Behind the lamp of a solar cell tester, a service opening 590 mm wide and 826 mm high needs a cover that swings 180° aside and lets out about 50 m³/h of warm air, yet gives no direct view of the lamp, whose direct rays reach the opening only above 550 mm. Measured from the opening's hinge side and lower edge, two hinges have M4 screws 14 mm in, in pairs 25 mm apart about heights of 121 and 701 mm; a cam lock, 19 mm across and 16 mm over its flats, sits at 563 and 411 mm, and a safety switch's tongue has two M4 fixings 20 mm apart about 567 and 191 mm. An earth lead with an M6 lug ends inside the cover, at 45 and 331 mm. On the lock's side three keepers reach 11.5 mm into the opening, 13.5 mm below the surrounding rear face, with which the cover should lie flush; 150 are made a year.

The cover is a shallow pan of 1.5 mm DC01, laser cut, bent and powder coated. At 584 x 820 mm it leaves 3 mm all round. Flanges on four sides stiffen the sheet, and their 13.5 mm depth lets the edge rest on the keepers while the face lies flush.

Air leaves through two round grilles side by side, each of 13 slots 5 mm high. Together they open about 118 cm², so 50 m³/h passes at 0.0139 / 0.0118 = 1.2 m/s. Their top slots end 442 mm above the opening's lower edge, more than 100 mm under the lowest direct ray.

The 3 mm gap over the cover does show the lamp, though. The lamp lies 763 mm above the opening's lower edge and 440 mm in from the rear face, so a ray that just clears the top flange's inner edge rises 60 / 426.5 x 13.5 = 1.9 mm on its way out, and a slit of about 1 mm stays open near the top corners. The designer of the column's cap, whose edge bounds the opening above, is asked for a lip along that whole edge, 10 mm high and 13.5 mm below the rear face, for the top flange to shut on. A ray that just clears the lip rises 53 / 426.5 x 13.5 = 1.7 mm, and so meets the cover 5.3 mm below its top edge. Without the lip the cover doesn't meet the brief.

The lock's hole has two flats 16.2 mm apart, so the barrel cannot turn with the key. Holes of 5.4 mm take clinch nuts for the hinges, and two of 4 mm take pressed studs for the tongue. These joints are tightened from one side, with nothing to hold on the other.

The cover closes off live circuits, and its hinges sit on paint, so it needs an earth lead of its own. The lead's lug goes on an M6 earthing stud, which is welded inside before coating, 45 mm from the opening's hinge side and 331 mm above its lower edge. The stud's 13 mm flange is kept bare, so that the lug seats on metal.

The model, in build123d:

```python
"""Column cover, drawn where it stands on the tester: z counts up from the floor and x from the tester's middle.
The opening's lower edge is at z = 809, its hinge side at x = 295, and the surrounding rear face at y = 550."""

import math
from build123d import *

X, Y, Z = Vector(1, 0, 0), Vector(0, 1, 0), Vector(0, 0, 1)
UP = (Align.CENTER, Align.CENTER, Align.MIN)
DOWN = (Align.CENTER, Align.CENTER, Align.MAX)
CUT = Mode.SUBTRACT
SIDES = (-1, 1)
T = 1.5
T2 = 2
CLINCH_HOLE = {3: 4.2, 4: 5.4, 5: 6.4, 6: 8.7}
HALF, DEPTH = 325, 550
REAR_FLANGE = 30
JAMB = HALF - REAR_FLANGE
DOOR_GAP, DOOR_DEPTH, DOOR_HINGE_Z, LOCK_AT = 3, 13.5, (260, 645), (-268, 452)
INTERLOCK_X, INTERLOCK_Z, INTERLOCK_SET = -282, (690, 1000), 20  # the switch's mouth stands so far from the door
TONGUE_STUDS = (20, 10)
TOP_Z = 805
CAP_LIP_Z = 1635
FOOT = (60, 190, 4)
COVER_HINGE_Z, COVER_LOCK_Z = (930, 1510), 1220
COVER_VENTS = (160, 1200)  # pitch, and height above the floor: too low for a direct view of the lamp
COVER_STUD = (250, 1140)  # the earthing stud's x and z
BOND_STUD, BOND_FLANGE = (6, 14), (13, 2)  # across and high; the flange gives the lug a bare seat
HINGE_PX = 25  # screw pitch across the pin
HINGE_PY = 25  # screw pitch along the pin
LOCK_D = 19  # barrel's thread
LOCK_FLAT = 16  # barrel across its two flats
FAN_BORE = 115.6  # bore of the tester's fans; the grilles' slots end about 2 mm inside this circle


def facing(at, way, across=None):
    """A place whose z points along way."""
    return Location(Plane(origin=at, z_dir=way, x_dir=across or (Y if abs(way.X) > 0.9 else X)))


def grid(dx, dy, nx=2, ny=2):
    return [Pos((i - (nx - 1) / 2) * dx, (j - (ny - 1) / 2) * dy) for i in range(nx) for j in range(ny)]


def pair(dx):
    return grid(dx, 0, 2, 1)


def on(bases, places):
    """Each of the places, on each of the bases."""
    return [base * place for base in (bases if isinstance(bases, list) else [bases]) for place in places]


def block(xs, ys, zs, mode=Mode.ADD):
    with Locations((sum(xs) / 2, sum(ys) / 2, sum(zs) / 2)):
        Box(abs(xs[1] - xs[0]), abs(ys[1] - ys[0]), abs(zs[1] - zs[0]), mode=mode)


def span(size, middle=0):
    return middle - size / 2, middle + size / 2


def holes(places, d, depth=T2):
    """Holes that enter at the places, against their z."""
    with Locations(*places):
        Cylinder(d / 2, depth, align=DOWN, mode=CUT)


def folded(points, t=T):
    """The section of a bent sheet. One face follows the points, and the metal lies to their left."""
    line = [Vector(*p) for p in points]
    ways = [(b - a).normalized() for a, b in zip(line, line[1:])]
    left = [Z.cross(way) for way in ways]
    other = [p + (a + b) * (t / (1 + a.dot(b))) for p, a, b in zip(line, left[:1] + left, left + left[-1:])]
    with BuildSketch() as section:
        Polygon(*[(p.X, p.Y) for p in line + other[::-1]], align=None)
        for k in range(1, len(line) - 1):
            radii = (2 * t, t) if ways[k - 1].cross(ways[k]).Z > 0 else (t, 2 * t)
            for corner, radius in zip((line[k], other[k]), radii):
                fillet(section.vertices().sort_by_distance(corner)[0], radius)
    return section.sketch


def flange(a, b, inward, up, leg, t=T):
    """Folds a square flange from the sheet's edge a-b (the outside corner), with a relief at each end."""
    a, b = Vector(a), Vector(b)
    plane = Plane(origin=(a + b) / 2, x_dir=inward, z_dir=inward.cross(up))
    with Locations(Location(plane)):
        block((0, 2.5 * t), (0, t), span((b - a).length + 6 * t), CUT)
    extrude(plane * folded([(0, leg), (0, 0), (3 * t, 0)], t), (b - a).length / 2, both=True)


def pan(plane, width, height, legs):
    """A sheet on the plane, with flanges along its z at the left, right, bottom and top."""
    with Locations(Location(plane)):
        Box(width, height, T, align=UP)
    edges = ((-plane.x_dir, width, height), (plane.x_dir, width, height), (-plane.y_dir, height, width), (plane.y_dir, height, width))
    for (out, across, length), leg in zip(edges, legs):
        if leg:
            middle, half = plane.origin + out * (across / 2), out.cross(plane.z_dir) * (length / 2 - 2.5 * T)
            flange(middle - half, middle + half, -out, plane.z_dir, leg)


FIXED_LEAF, MOVING_LEAF = (on(Pos(side * HINGE_PX / 2, 0), grid(0, HINGE_PY, 1)) for side in SIDES)
DOOR_HINGES, COVER_HINGES = ([facing((JAMB - DOOR_GAP / 2, DEPTH, z), Y, -X) for z in heights] for heights in (DOOR_HINGE_Z, COVER_HINGE_Z))
LOCKS = [facing((LOCK_AT[0], DEPTH, z), Y, -X) for z in (LOCK_AT[1], COVER_LOCK_Z)]
INTERLOCKS = [Pos(INTERLOCK_X, DEPTH - T - INTERLOCK_SET, z) for z in INTERLOCK_Z]
TONGUE_FIX = on(facing((TONGUE_STUDS[1], INTERLOCK_SET, 0), -Y), grid(0, TONGUE_STUDS[0], 1))


def grille(place):
    with BuildSketch(Plane(place)) as slots:
        for y in range(-48, 49, 8):
            with Locations((0, y)):
                SlotOverall(2 * round(math.sqrt((FAN_BORE / 2 - 2) ** 2 - y * y)), 5)
    extrude(slots.sketch, -T, mode=CUT)


def door_leaf(low, high, hinges, lock, interlock):
    """A pan that fills the rear opening between these heights, with the holes for its hinges, lock and tongue."""
    pan(Plane(facing((0, DEPTH, (low + high) / 2), -Y)), 2 * (JAMB - DOOR_GAP), high - low - 2 * DOOR_GAP, [DOOR_DEPTH] * 4)
    holes(on(hinges, MOVING_LEAF), CLINCH_HOLE[4])
    holes(on(interlock, TONGUE_FIX), 4)
    with BuildSketch(Plane(lock)) as hole:
        Circle(LOCK_D / 2 + 0.1)
        Rectangle(2 * LOCK_D, LOCK_FLAT + 0.2, mode=Mode.INTERSECT)
    extrude(hole.sketch, -T, mode=CUT)


with BuildPart() as cover:
    door_leaf(TOP_Z + FOOT[2], CAP_LIP_Z, COVER_HINGES, LOCKS[1], INTERLOCKS[1])
    for vent in on(facing((0, DEPTH, COVER_VENTS[1]), Y), pair(COVER_VENTS[0])):  # the lamp's air leaves here
        grille(vent)
    with Locations(facing((COVER_STUD[0], DEPTH - T, COVER_STUD[1]), -Y)):  # welded on before coating
        for d, height in (BOND_STUD, BOND_FLANGE):
            Cylinder(d / 2, height, align=UP)

result = cover.part
```
